A keyboard drawer runs on two slides, each screwed to an upright bar 7.9 mm thick and 300 mm long, and this piece holds one bar 31.5 mm above a sheet-metal roof. The bar takes two M4 screws from below, 70 mm either side of its middle, driven through holes in the roof; the tray starts 12.7 mm inboard of the bar's inner face, while 50 mm of roof is free outboard of the bar. The roof ends 29 mm short of the bar's rear end. With the drawer open, a hand presses on its front with 100 N, 223 mm ahead of the bar's end and shared by two of these pieces, of which 400 are needed a year; the drawer must slide in from the front as a finished unit.

The bar needs a ledge that it can slide onto, with free space below it for the screwdriver. A Z section gives both: ledge at the top, web to the outboard side, and a foot turned outward, where it can be welded to the roof.

It is DC01 sheet, 2.28 mm thick, cut by laser and bent twice, as long as the bar; its last 29 mm reach past the roof and stay unwelded. The ledge starts 5 mm inboard of the bar's inner face, which leaves 7.7 mm to the tray.

The hand's 50 N share tips the bar about its front end. The rear screw, 220 mm back, pulls with 50 x 223 / 220 = 51 N, so the front end presses with about 100 N, 16 mm from the web. Spread over 30 mm of ledge, that is 1,600 / 26 mm³, or about 60 MPa, well under the steel's yield.

The two holes are 5.5 mm wide for M4, since a welded piece never sits exactly.

The model, in build123d:

```python
"""Slide hanger. A ledge on the sheet-metal roof: the drawer is pushed onto it with its slides and their bars, and is screwed from below.
The origin is the middle of the bar's lower inner edge, with X outboard and Z up; the roof lies at z = -31.48."""

from build123d import *

SKIN = 1.52
BRACKET = 2.28
BEND_R = 2
WIDE = {4: 5.5, 10: 13}  # holes that meet a weldment or lie across bends
RECESS_Z = 495
SLIDE_L = 300
BAR_T = 7.94
BAR_Z = 528
BAR_TAPS = (-70, 70)


def front(y):
    return Plane.XZ.offset(-y)


def bosses(plane, points, diameter, length, mode=Mode.ADD):
    with BuildSketch(plane) as sketch:
        with Locations(*points):
            Circle(diameter / 2)
    extrude(sketch.sketch, amount=length, dir=plane.z_dir, mode=mode)


def holes(plane, points, diameter, length):
    bosses(plane, points, diameter, length, Mode.SUBTRACT)


def outline(plane, corners):
    """A sketch through corners (x, y) or (x, y, radius)."""
    with BuildSketch(plane) as sketch:
        Polygon(*[c[:2] for c in corners], align=None)
        for x, y, radius in sorted((c for c in corners if len(c) == 3), key=lambda c: c[2]):
            fillet(sketch.vertices().sort_by_distance((x, y, 0))[0], radius)
    return sketch.sketch


def prism(plane, corners, length, mode=Mode.ADD):
    extrude(outline(plane, corners), amount=length, dir=plane.z_dir, mode=mode)


def folded(plane, line, thickness, length, radius=BEND_R):
    """Bent sheet that lies left of the line; a third number at a corner is its own inside radius."""
    points = [Vector(*p[:2]) for p in line]
    lefts = [(b - a).normalized().rotate(Axis.Z, 90) for a, b in zip(points, points[1:])]
    near, far = [line[0]], [tuple(points[0] + lefts[0] * thickness)[:2]]
    for corner, point, a, b in zip(line[1:], points[1:], lefts, lefts[1:]):
        inside = corner[2] if len(corner) == 3 else radius
        other, turns_left = point + (a + b) * (thickness / (1 + a.dot(b))), a.cross(b).Z > 0
        near.append((point.X, point.Y, inside + thickness * turns_left))
        far.append((other.X, other.Y, inside + thickness * (not turns_left)))
    prism(plane, [*near, line[-1], tuple(points[-1] + lefts[-1] * thickness)[:2], *far[::-1]], length)


foot, web = RECESS_Z + SKIN - BAR_Z, 20
with BuildPart() as part:
    folded(front(-SLIDE_L / 2), [(-5, -BRACKET), (web, -BRACKET), (web, foot), (web + 22, foot)], BRACKET, -SLIDE_L, 3)
    holes(Plane.XY, [(BAR_T / 2, y) for y in BAR_TAPS], WIDE[4], -BRACKET)

result = part.part
```
